- Task: fix a drone's lift motor on the end of its arm tube, and let the motor be set level within 0.2° before clamping.
- Datum: where the motor's vertical axis crosses the tube's axis; x outward along the tube, z up.
- Tube: 50 mm h8, ending at x = 45, lined inside for 75 mm. A level M5 bolt crosses it at x = 9 through a 5.5 mm hole.
- Motor: flat underside at z = 29, with M4 threads at x = ±19, y = ±32.9. Its 32 mm bearing bore opens downward; the lower bearing's outer ring, at z = 32.5, must be held in.
- Shaft screw: turning head 17.8 mm across, down to z = 28.1.
- A controller's seat begins at x = -68.
- Loads: 363 N upward and 17 N m about the motor's axis.
- Outdoors. 480 a year.

The mount must join a round tube to a flat motor seat with an accurate bore, so it is milled from 6061 block, then anodised.

The barrel is 97 mm long and 57 mm across, bored 50.05 mm. A 2 mm slit underneath runs between two lugs, and two M4 screws at x = ±18 close it. The cross bolt sits on flats 56 mm apart. It is a safeguard, not a locator: with 5.5 mm holes in mount and tube, the mount can turn just over 1° each way to be levelled.

On top, a seat 78 mm wide and 60 mm long takes the motor, with 7 mm of metal under the four screw heads. A 31.9 mm ring stands 3.5 mm above it. It centres the motor in its bearing bore and holds the bearing in. Inside the ring, a 25 mm recess clears the shaft screw and leaves about 2 mm above the tube.

CAD program (CadQuery, mm):

```python
"""Motor mount. The cross bolt's play lets it turn just over 1 degree each way on the tube: it is set level within 0.2 degrees, on the levelled frame, before its clamp is tightened."""

import math
import cadquery as cq

CLEAR = {3: 3.4, 4: 4.5, 5: 5.5, 6: 6.6, 8: 9.0}
LEAD_IN = 0.4
TUBE_BOLT = 36
BARREL_D = 57
BARREL_FLAT = 28
CLAMP_BORE = 50.05
SLIT = 2
MOUNT_X, MOUNT_MID, MOUNT_TOP, WING, MOUNT_R = (-52, 45), 30, 29, (39, 21), 6.5
MOUNT_LUG, MOUNT_SCREWS, MOUNT_SCREW_Z = (8, -43), (-18, 18), -36.5
MOTOR_SCREW_R, MOTOR_SCREW_ANGLES, MOTOR_SEAT = 38, (60, 120, 240, 300), 22
BEARING = (15, 32, 9)  # 6002
BEARING_Z, RING_BORE = (32.5, 53.5), 25
SHAFT_ROOM = 27


def block(x, y, z):
    """A box between the limits x, y and z."""
    return cq.Workplane("XY", origin=(x[0], y[0], z[0])).box(x[1] - x[0], y[1] - y[0], z[1] - z[0], centered=False)


def rod(d, z0, z1, points=((0, 0),)):
    return cq.Workplane("XY", origin=(0, 0, z0)).pushPoints(points).circle(d / 2).extrude(z1 - z0)


def polar(r, angle):
    return r * math.cos(math.radians(angle)), r * math.sin(math.radians(angle))


def barrel(d, x0, x1):
    """A round section across the arm, with two flats for the cross bolt."""
    start = cq.Workplane("YZ", origin=(x0, 0, 0))
    flats = start.rect(2 * BARREL_FLAT, 2 * d).extrude(x1 - x0)
    return start.circle(d / 2).extrude(x1 - x0).intersect(flats)


MOTOR_SCREWS = [polar(MOTOR_SCREW_R, a) for a in MOTOR_SCREW_ANGLES]

mid = (-MOUNT_MID, MOUNT_MID)
wings = block(mid, (-WING[0], WING[0]), (WING[1], MOUNT_TOP)).edges("|X and <Z").fillet(2)
lug = block(mid, (-MOUNT_LUG[0], MOUNT_LUG[0]), (MOUNT_LUG[1], 0)).edges("|X and <Z").fillet(2)
middle = (
    barrel(BARREL_D, *mid)
    .union(wings)
    .union(lug)
    .edges("|X")
    .filter(lambda e: abs(math.hypot(e.Center().y, e.Center().z) - BARREL_D / 2) < 0.01 and abs(e.Center().z) > 10)
    .fillet(MOUNT_R)
)

part = (
    barrel(BARREL_D, *MOUNT_X)
    .union(middle)
    .cut(cq.Workplane("YZ", origin=(MOUNT_X[0], 0, 0)).circle(CLAMP_BORE / 2).extrude(MOUNT_X[1] - MOUNT_X[0]))
    .faces("<X")
    .edges("%CIRCLE")
    .edges(cq.selectors.RadiusNthSelector(0))
    .chamfer(LEAD_IN)
)
part = part.union(rod(BEARING[1] - 0.1, MOUNT_TOP, BEARING_Z[0]))  # pilots the motor and holds its bearings in
part = part.cut(rod(RING_BORE, SHAFT_ROOM, BEARING_Z[0]))
part = part.cut(block(MOUNT_X, (-SLIT / 2, SLIT / 2), (MOUNT_LUG[1], 0)))

lug_screws = cq.Workplane("XZ").pushPoints([(x, MOUNT_SCREW_Z) for x in MOUNT_SCREWS])
part = part.cut(lug_screws.circle(CLEAR[4] / 2).extrude(-MOUNT_LUG[0]))
part = part.cut(lug_screws.circle(4 / 2).extrude(MOUNT_LUG[0]))

part = part.cut(
    cq.Workplane("XZ").center(MOUNT_X[1] - TUBE_BOLT, 0).circle(CLEAR[5] / 2).extrude(BARREL_D / 2, both=True)
)
part = part.cut(rod(CLEAR[4], MOTOR_SEAT, MOUNT_TOP, MOTOR_SCREWS))
part = part.cut(rod(8, 0, MOTOR_SEAT, MOTOR_SCREWS))

result = part
```
